A handheld laser welding head fires only while its nozzle touches the work, which it senses through a 24 V signal on the metal nose. The nose must therefore be kept apart electrically from the barrel behind it. Design the piece between them.

Both faces are flat, 33 mm square with 4 mm corner radii; the nose's face has a notch at the bottom, 18 mm wide and 5 mm high, and the barrel's has one at the top, 12.2 mm wide and 1.5 mm high. With the beam axis as datum, they reach 15 mm up and 18 mm down. Four M2.5 screws cross the gap at 12.2 mm to either side, 9.6 mm up and down. Insulating bushes in the nose's slots keep them off its metal. A spring contact pin, 1.95 mm thick, crosses 14.5 mm to the left and 1 mm up.

Argon at 1 bar flows through the barrel's 14.5 mm bore. An O-ring of 17 mm bore and 2 mm cord seals it between the two faces.

The nozzle is pressed on the work with 30 N, and the screws stay tight for years. The nose is shifted on this piece during set-up. Plan for 1,500 a year.

The piece must insulate, keep its thickness under tight screws and house a seal. I rout it from 1.5 mm G10 sheet. Glass-epoxy creeps far less than a soft plastic, so the screws keep their tension. Anodising alone would not do, as it scratches when the nose is shifted.

The thickness also sets the seal: 2 mm of cord in a 1.5 mm gap is squeezed by 25%. The bore is 21.2 mm, just outside the ring's 21 mm, so it backs the ring against the argon's pressure. It is centred on the beam, which puts it 1.5 mm above the middle of the square.

The outline follows the barrel's, with the same 4 mm corners but without its notch. The screws get 2.7 mm holes and the contact pin a 2 mm hole, which leaves 1 mm to the edge. The 30 N push spread over at least 500 mm² is at most 0.06 MPa.

CAD program (OpenSCAD, mm):

```openscad
// Insulator.

$fn = 96;

WIDTH = 33;
TOP = 15;
BOTTOM = -18;
EDGE_R = 4;
SIDE = WIDTH / 2;
CONTACT_D = 2;
CONTACT_Y = -14.5;
CONTACT_Z = 1;
FRONT_AT = [for (y = [-12.2, 12.2], z = [-9.6, 9.6]) [y, z]];
FRONT_D = 2.7;
INSULATOR_T = 1.5;
INSULATOR_BORE = 21.2;

module insulator_section() {
    offset(r = EDGE_R) offset(delta = -EDGE_R)
        translate([-SIDE, BOTTOM]) square([WIDTH, TOP - BOTTOM]);
}

module insulator_holes() {
    circle(d = INSULATOR_BORE);

    // front screws
    for (p = FRONT_AT) translate(p) circle(d = FRONT_D);

    // contact pin
    translate([CONTACT_Y, CONTACT_Z]) circle(d = CONTACT_D);
}

module insulator() {
    rotate([90, 0, 90])
        linear_extrude(height = INSULATOR_T)
            difference() {
                insulator_section();
                insulator_holes();
            }
}

insulator();
```
